- Keeps a scrubber's tipped-up seat from falling while someone works on the batteries below. 300 a year.
- Datum: the seat's hinge axis, seat shut; distances run rearward and down.
- Pivot: a shoulder screw in the bay's side wall, 171 mm rearward and 34 mm down. Its shoulder is 7 mm in diameter and 3 mm long.
- Stowed, the prop lies level, pointing rearward, on a second such screw, 160 mm behind the pivot and 16 mm lower.
- In use the seat is tipped by 75.4° and the prop is swung up by 132°.
- The seat plate is 4 mm steel, its underside 4 mm below the axis. It has a slot 6 mm wide, from 129 to 149 mm behind the hinge, its middle 1.5 mm from the face of the bay's side wall, towards the bay.
- Load: someone leaning on the seat with 100 N, 400 mm from the hinge.
- Worked by one hand, without tools.

A flat strip on one pivot is enough: 2.5 mm S235, laser-cut, tumbled and zinc-plated. It turns freely under the 3 mm shoulder, on a 7.3 mm hole.

The geometry at 75.4° and 132° sets its length. The plate's underside crosses the strip's middle line 204 mm from the pivot, at a slant. The end is cut to that slant, so the plate rests on a broad shoulder. At one corner a tongue, 7 mm wide and 6 mm high, passes through the plate's slot and keeps the prop from slipping out. The slot runs on 12 mm behind the tongue, which needs most of that to swing in. Friction can't hold the slanted end, so under load the prop first slides those 12 mm, and the seat sinks by about 3.5°, or 25 mm at 400 mm from the hinge, before the tongue catches. That drop mustn't come while someone's hands are in the bay: whoever swings the prop up must then pull the seat down until the tongue catches, and only then reach in.

Leaning on the seat loads the prop with 100 x 400 / 102 = 390 N. A strip 25 mm wide buckles at about 1,600 N over this length, so there is a factor of four. The 25 mm width also makes it lie level on the second screw when stowed.

The model, in FreeCAD:

```python
"""Seat prop, drawn stowed. Its tongue goes into the slot of the tipped seat plate, which rests on its shoulder.

Origin: on the floor under the middle of the rear axle; x points to the driver's left, y rearward and z up.
The seat's hinge axis lies at y = -671, z = 869, and the face of the bay's side wall at x = -205.
"""

import FreeCAD as App
import Part
from FreeCAD import Vector

X = Vector(1, 0, 0)

SEAT_DECK = 865
BAY_HALF = 205
SEAT_PLATE_T = 4
SEAT_TIPS = 75.4
SEAT_HINGE = (-671, SEAT_DECK + SEAT_PLATE_T)
PROP_PIVOT = (-500, 835)
PROP_SWING = 132
PROP_HALF = 12.5
PROP_T = 2.5
SHOULDER = (7, 3)


def on_prop(y, z):
    """Where a point of the shut seat lies on the stowed prop, once the seat is tipped and the prop raised."""
    turn = lambda at, angle: App.Placement(Vector(0, 0, 0), App.Rotation(X, angle), Vector(0, *at))
    return (turn(PROP_PIVOT, -PROP_SWING) * turn(SEAT_HINGE, SEAT_TIPS)).multVec(Vector(0, y, z))


def prop_tip(off):
    """The y of the seat plate's underside that the raised prop meets, off its middle line."""
    a, b = (on_prop(y, SEAT_DECK).z for y in (0, 1))
    return (PROP_PIVOT[1] + off - a) / (b - a)


(y, z), (far, step, near) = PROP_PIVOT, (prop_tip(off) for off in (-PROP_HALF, 6 - PROP_HALF, PROP_HALF))
tip = [on_prop(*corner) for corner in ((far, SEAT_DECK), (far, SEAT_DECK + 6), (step, SEAT_DECK + 6), (step, SEAT_DECK), (near, SEAT_DECK))]

corners = [(y - PROP_HALF, z + PROP_HALF), (y - PROP_HALF, z - PROP_HALF), *[(q.y, q.z) for q in tip]]
points = [Vector(0.25 - BAY_HALF, *corner) for corner in corners]
prop = Part.Face(Part.makePolygon(points + points[:1])).extrude(X * PROP_T)

# Round the pivot end
end = [e for e in prop.Edges if e.CenterOfMass.y < y - PROP_HALF + 0.1 and e.Length < PROP_T + 0.1]
prop = prop.makeFillet(12, end)

prop = prop.cut(Part.makeCylinder((SHOULDER[0] + 0.3) / 2, 4, Vector(-BAY_HALF, y, z), X))

result = prop
Part.show(result)
```
